On the front axle of a tracked robot, a sealed 35 × 47 × 7 mm ball bearing sits between two wheel hubs, and a piece on either side of it keeps the distance. Each fills the 14 mm from the bearing's inner ring to the hub's boss, which is 38.5 mm across. The axle is a 35 mm tube, and everything on it is slid on by hand and clamped by one nut with 6 kN. The inner ring's shoulder is about 38.8 mm in diameter. Each passes through a fixed opening that is 43 mm across at its narrowest. The axle turns at about 60 rpm, in dust; the yearly need is eight.

The piece only carries compression, so a plain sleeve will do: 14 mm long, 35.1 mm bore, 38 mm outside. The bore's 0.1 mm of play lets it slide on by hand. The outside stays within the inner ring's shoulder, so the sleeve can't rub on the seal, and it leaves at least 2.5 mm all round inside the fixed opening.

That gives a wall of 1.45 mm. The weakest section is at the ends, where 0.3 mm chamfers leave a ring from 35.7 to 37.4 mm, or 98 mm². The nut's 6 kN makes 61 MPa there, about a quarter of what 6061-T6 bears before it yields.

It is turned, bored and parted off, then the second end is faced to length. The two end faces must be parallel, or the nut would bend the axle and tilt the bearing.

CAD program (build123d, mm):

```python
"""Short spacer."""

from build123d import *

WHEEL_Y = (68, 188, 223)  # boss faces of the inner, outer and flipper wheel
TUBE_D = 35
SPACER_D = 38
OUTER_Y = 198
PLATE_T = 4
SHORT_SPACER_L = OUTER_Y + PLATE_T - WHEEL_Y[1]  # on either side of the front axle's bearing


def turned(*corners, rounds=()):
    """Revolves a half section about z. A corner is (diameter, z), or (diameter, z, chamfer); rounds are (diameter, radius) for the corners on that diameter."""
    points = []
    for k, corner in enumerate(corners):
        here = Vector(corner[0] / 2, corner[1])
        sides = [Vector(c[0] / 2, c[1]) - here for c in (corners[k - 1], corners[(k + 1) % len(corners)])]
        points += [here + side.normalized() * corner[2] for side in sides] if len(corner) > 2 else [here]
    with BuildSketch(Plane.XZ) as half:
        with BuildLine():
            Polyline(*points, close=True)
        make_face()
        for d, radius in rounds:
            fillet([v for v in half.vertices() if abs(v.X - d / 2) < 0.01], radius)
    revolve(half.sketch, Axis.Z)


bore = TUBE_D + 0.1
d = SPACER_D
length = SHORT_SPACER_L
edge = 0.3

with BuildPart() as part:
    turned(*[(*corner, edge) if edge else corner for corner in ((bore, 0), (d, 0), (d, length), (bore, length))])

result = part.part
```
